- Slides a gear cluster along its shaft to change the feed. One per machine, 40 a year.
- Datum: the cluster's axis, at the middle of its groove in mid-position. x runs to the rear, y away from the operator, z up.
- Groove: 8.1 wide, on a 24 mm neck, with walls 44 across. The cluster turns at up to 71 rpm.
- Guide: a fixed 10 mm steel rod at x 17, y -45, from z -42 up to a roof at 28.
- Drive: a 6 mm crank pin along y, its tip at y -46.5. It moves 17 up and down, and its x varies from -9 to -4.5.
- Finger force only; the fork must not jam.
- Room: the crank's face is at y -55. A gear of the cluster, 77.5 across, moves with the fork, its top 30 below the groove's middle. A gear on the next shaft, 52.5 across, stays at x 50, y 4, from z 1 to 9.
- Closed, oily gear room.

Jamming decides the shape. The crank pin pushes about 50 mm from where the groove resists, and the rod has to take that twist. On a guide 32 long, at a friction of 0.1, the drag is at most 2 × 50 / 32 × 0.1 = 0.3 of the push. A guide only as long as the 8 mm fork plate would lose about 0.7 of the push. It would stick from a friction of 0.15, as the pin pushes 26.5 mm from the rod's axis: 2 × 26.5 / 8 × 0.15 = 1. The guide of 32 sticks only from 0.6.

So the fork has a block 32 high round the rod and a thin plate reaching into the groove. The block runs from -24 to 8. Over the 17 mm each way it stays on the rod, 3 mm below the roof, and 6 mm above the large gear.

The plate's mouth is 24.2 wide and goes 6 past the shaft's axis, so its prongs bear on both sides of the neck. The crank pin works in a cross slot 6.1 wide, open at one end, which lets it follow its arc.

Bronze CuSn12 slides on the steel rod and in the turning groove without bushes or pads. The fork is milled from the solid, as 40 a year pay for no pattern.

The model, in OpenSCAD:

```openscad
// Feed fork. It slides on a guide rod; the knob's crank pin works in its slot.
// The axes run as in the brief, but the brief's datum lies at x -27, y -93.95, z 270 here.

$fn = 96;
eps = 0.01;

PLAY = 0.05;
FEED_KNOB_AT = [-2, 270];
FEED_WORM_MODULE = 2;
TAKE_OFF_D = 64;
TAKE_OFF_TEETH = 28;
TAKE_OFF_AXIAL = FEED_WORM_MODULE / sqrt(1 - pow(FEED_WORM_MODULE / TAKE_OFF_D, 2));
TAKE_OFF_SKEW_MODULE = 2;
TAKE_OFF_SKEW_TEETH = 12;
CLUSTER_NECK = 24;
TAKE_OFF_Y = -(TAKE_OFF_D + TAKE_OFF_AXIAL * TAKE_OFF_TEETH) / 2;
FEED_SHAFT_AT = [-27, TAKE_OFF_Y - TAKE_OFF_SKEW_MODULE * TAKE_OFF_SKEW_TEETH * sqrt(2)];
FEED_FORK_AT = [-10, -139];
FEED_FORK_Z = [246, 278];
FEED_FORK_T = 8;

a = FEED_SHAFT_AT[0];
b = FEED_SHAFT_AT[1];
x = FEED_FORK_AT[0];
y = FEED_FORK_AT[1];
groove = FEED_KNOB_AT[1];
gap = CLUSTER_NECK / 2 + 2 * PLAY;
height = FEED_FORK_Z[1] - FEED_FORK_Z[0];

// A rectangle from us[0], vs[0] to us[1], vs[1] with rounded corners.
module oblong(us, vs, radius) {
    hull()
        for (u = [us[0] + radius, us[1] - radius], v = [vs[0] + radius, vs[1] - radius])
            translate([u, v]) circle(r = radius);
}

// The fork's plate: only its two far corners are rounded.
module plate() {
    hull() {
        translate([a - 20, y]) square([x + 9 - (a - 20), 9]);
        offset(r = 3) offset(delta = -3)
            polygon([[a - 20, y], [x + 9, y], [x + 9, y + 9], [a + 20, b + 6], [a - 20, b + 6]]);
    }
}

module fork() {
    difference() {
        union() {
            translate([0, 0, FEED_FORK_Z[0]])
                linear_extrude(height)
                    oblong([a - 20, x + 9], [y - 9, y + 9], 4);
            translate([0, 0, groove - FEED_FORK_T / 2])
                linear_extrude(FEED_FORK_T)
                    plate();
        }

        // gap around the cluster's neck
        translate([0, 0, FEED_FORK_Z[0]])
            linear_extrude(height)
                oblong([a - gap, a + gap], [b - gap, b + 20], gap);

        // slot for the crank pin
        translate([0, y - 1, 0])
            rotate([90, 0, 0])
                linear_extrude(8 + eps)
                    oblong([a - 25, a], [groove - 3 - PLAY, groove + 3 + PLAY], 3);

        // guide rod bore
        translate([x, y, FEED_FORK_Z[0] - eps])
            cylinder(d = 10 + PLAY, h = height + 2 * eps);
    }
}

fork();
```
